A small hydraulic valve in a prosthetic knee has a spool that slides inside a sleeve. Oil that leaks past the closed spool would slowly lift it, so the leak needs a way out, and that way must shut once the spool opens. Distances are downward from the ceiling of the sleeve.

- Ceiling room: 5 mm in diameter.
- Spool: its top lies at 13 mm when closed and rises by up to 3 mm. It has a central bore, 3.00 mm wide and 12.5 mm deep, which collects the leak.
- The leak must pass from this bore to the room above the spool when closed, and be cut off after 1 mm of rise.
- Closing spring: 4.6 mm outside, 3.8 mm inside, between spool and ceiling, 4 to 5 N.
- The spool must stay free to find its own centre in the sleeve.
- Clean oil; one per knee.

The spool's own movement can do the switching if a hollow pin stands in its bore. The pin is 19 mm long, so it reaches 6 mm into the closed spool and never leaves it. At full lift 3.5 mm remain below its foot.

A 1.5 mm hole runs up from the foot and meets a 1 mm cross hole centred 6.5 mm above it. That port lies just above the edge of the closed spool, so leakage drains into the room above. After 1 mm of rise the spool covers it completely.

The shank is 2.985 mm in diameter. Its 0.015 mm of play is the seal, so the pin is turned from stainless 420, hardened and ground.

A head 4.7 mm wide and 1 mm thick carries the spring, which presses it against the ceiling. It has 0.15 mm of room on each side and isn't fixed there. The pin can therefore follow the spool sideways, and no piece is held in two bores at once.

The part in CadQuery (millimetres):

```python
"""Drain pin. Upward from its foot at z = 0, which never leaves the spool's bore; its head floats under the sleeve's ceiling, so it follows the spool sideways.
While the valve is shut it drains all that leaks, so that stance pressure can't lift the spool. As the valve opens, the spool
covers its port; the pressure of the oil under the spool then keeps it up until the knee stops bending.
SLEEVE_CEILING, SPOOL_TOP and DRAIN_FOOT are heights above a level 93 mm below the ceiling."""

import math
import cadquery as cq

DRILL_POINT = 140


def tan(degrees):
    return math.tan(math.radians(degrees))


SLEEVE_CEILING = 93
SPOOL_TOP = 80
LAPPED = 0.015
STEM_D = 3
DRAIN_HEAD, DRAIN_FOOT, DRAIN_BORE, DRAIN_PORT = (4.7, 1), 74, 1.5, 1
VALVE_LAP = 1


def spun(points):
    return cq.Workplane("XZ").polyline(points).close().revolve(360, (0, 0, 0), (0, 1, 0))


DRAIN_L = SLEEVE_CEILING - DRAIN_FOOT
DRAIN_PORT_Z = SPOOL_TOP + VALVE_LAP - DRAIN_PORT / 2 - DRAIN_FOOT


def drain_pin_blank():
    r, head, under = (STEM_D - LAPPED) / 2, DRAIN_HEAD[0] / 2, DRAIN_L - DRAIN_HEAD[1]
    return spun([(0, 0), (r - 0.2, 0), (r, 0.2), (r, under), (head, under), (head, DRAIN_L), (0, DRAIN_L)])


bore_r, bore_end = DRAIN_BORE / 2, DRAIN_PORT_Z + DRAIN_PORT
drain = spun([(0, 0), (bore_r, 0), (bore_r, bore_end), (0, bore_end + bore_r / tan(DRILL_POINT / 2))])
port = cq.Workplane("XZ", origin=(0, 0, DRAIN_PORT_Z)).circle(DRAIN_PORT / 2).extrude(STEM_D, both=True)

result = drain_pin_blank().cut(drain).cut(port)
```
